Design the plate that links a foam pad's cells to the vacuum chamber above. Each cell gets a loose 5 mm steel ball, which rises on strong flow and shuts that cell.

Positions are from the plate's centre, in mm. The housing above is 178 x 222 with 5 mm corners. It bears on 8 mm lands at (±83, ±105), where M5 screws come down, and on 7 mm posts at (±42, ±63). Its 4 mm dowels stand 4 mm out at (71, -106) and (-71, 106).

A 2 mm valve plate lies on top, with a 3.4 mm seat over each cell. Its M3 screws are at X ±21 and ±63, Y 0, ±42 and ±84; its 4 mm dowels at (0, ±63).

Below, the foam has 8 x 10 cells of 15 x 15 at 21 pitch. It is stripped off in service, and no ball may fall out then. Vacuum loads the plate with up to 2,760 N. We build 500 a year.

Balls must stay in when the foam is off, so they load from the top and each pocket's floor is closed except for two small inlets. Each pocket is 5.5 mm across and 6.8 mm deep, which gives the ball 2.47 mm of lift to its seat.

Under it, a recess of 14 mm diameter and 1 mm depth spreads the suction across most of the cell. A 1.2 mm web remains between recess and pocket. Two 2 mm inlets pass through it, 3.3 mm apart, and the ball rests on the strip between them. It can't pass a 2 mm hole.

The plate is 9 mm thick. That holds pocket, web and recess, and gives the M5 corner screws thread in the plate itself, without nuts under the foam.

I mill it from 6061-T6 plate in two set-ups, one per face, and black anodise it. The housing's dowels have slip holes here; the valve plate's dowels have press holes.

CAD program (CadQuery, mm):

```python
"""Suction plate. Each ball lies in a pocket from above, on the web between two inlets, so the pad can be stripped off bare metal."""

import math
import cadquery as cq

M3_D = 3
M5_D = 5
DRILL_POINT = 118
LENGTH, WIDTH, CORNER_R = 178, 222, 5
PLATE_T = 9
SCREW_INSET = 6
CORNERS = [(i * (LENGTH / 2 - SCREW_INSET), j * (WIDTH / 2 - SCREW_INSET)) for i in (1, -1) for j in (1, -1)]
DOWELS = [(71, -106), (-71, 106)]
DOWEL_D = 4
DOWEL_IN = 4
DOWEL_PRESS = 3.98
DOWEL_SLIP = 4.05
SLIP_DEPTH = 4.5
DOWEL_DEPTH = 5
CELL_PITCH = 21
CELL_COLUMNS = 8
CELL_ROWS = 10
CELLS = [((i - (CELL_COLUMNS - 1) / 2) * CELL_PITCH, (j - (CELL_ROWS - 1) / 2) * CELL_PITCH) for j in range(CELL_ROWS) for i in range(CELL_COLUMNS)]
PLENUM_D, PLENUM_H, INLET_D, INLET_PITCH = 14, 1, 2, 3.3  # the recess under each pocket's web, and the two inlets through that web
BALL_BORE = 5.5
BALL_POCKET = 6.8
VALVE_SCREWS = [((2 * i + 1 - CELL_COLUMNS / 2) * CELL_PITCH, (2 * j + 1 - CELL_ROWS / 2) * CELL_PITCH) for j in range(CELL_ROWS // 2) for i in range(CELL_COLUMNS // 2)]
VALVE_DOWELS = [(0, 3 * CELL_PITCH), (0, -3 * CELL_PITCH)]


def point(d, angle=DRILL_POINT):
    """Height of the cone that a drill leaves."""
    return d / 2 / math.tan(math.radians(angle / 2))


def drilled(*steps):
    """The room of a stepped hole that goes down from z = 0; each step is (diameter, depth)."""
    outline, top = [(0, 0)], 0
    for d, depth in steps:
        outline += [(d / 2, -top), (d / 2, -depth)]
        top = depth
    outline.append((0, -top - point(steps[-1][0])))
    return cq.Workplane("XZ").polyline(outline).close().revolve(360, (0, 0), (0, 1))


def dowel_hole(tight):
    """A dowel is pressed down to the end of its tight hole, and has room to spare in its slip hole."""
    return drilled((DOWEL_PRESS, DOWEL_IN) if tight else (DOWEL_SLIP, SLIP_DEPTH), (DOWEL_D - 0.2, DOWEL_DEPTH))


loose_dowel, tight_dowel = dowel_hole(tight=False), dowel_hole(tight=True)
inlets = [(x + side * INLET_PITCH / 2, y) for x, y in CELLS for side in (-1, 1)]
plate = (
    cq.Workplane("XY")
    .box(LENGTH, WIDTH, PLATE_T, centered=(True, True, False))
    .edges("|Z")
    .fillet(CORNER_R)
    .pushPoints(CELLS)
    .circle(PLENUM_D / 2)
    .cutBlind(PLENUM_H)
    .faces(">Z")
    .workplane(origin=(0, 0, PLATE_T))
    .pushPoints(CELLS)
    .hole(BALL_BORE, BALL_POCKET)
    .pushPoints(inlets)
    .hole(INLET_D)
    .pushPoints(CORNERS)
    .hole(M5_D)
    .pushPoints(VALVE_SCREWS)
    .hole(M3_D)
)
for places, hole in ((DOWELS, loose_dowel), (VALVE_DOWELS, tight_dowel)):
    for x, y in places:
        plate = plate.cut(hole.translate((x, y, PLATE_T)))

result = plate
```
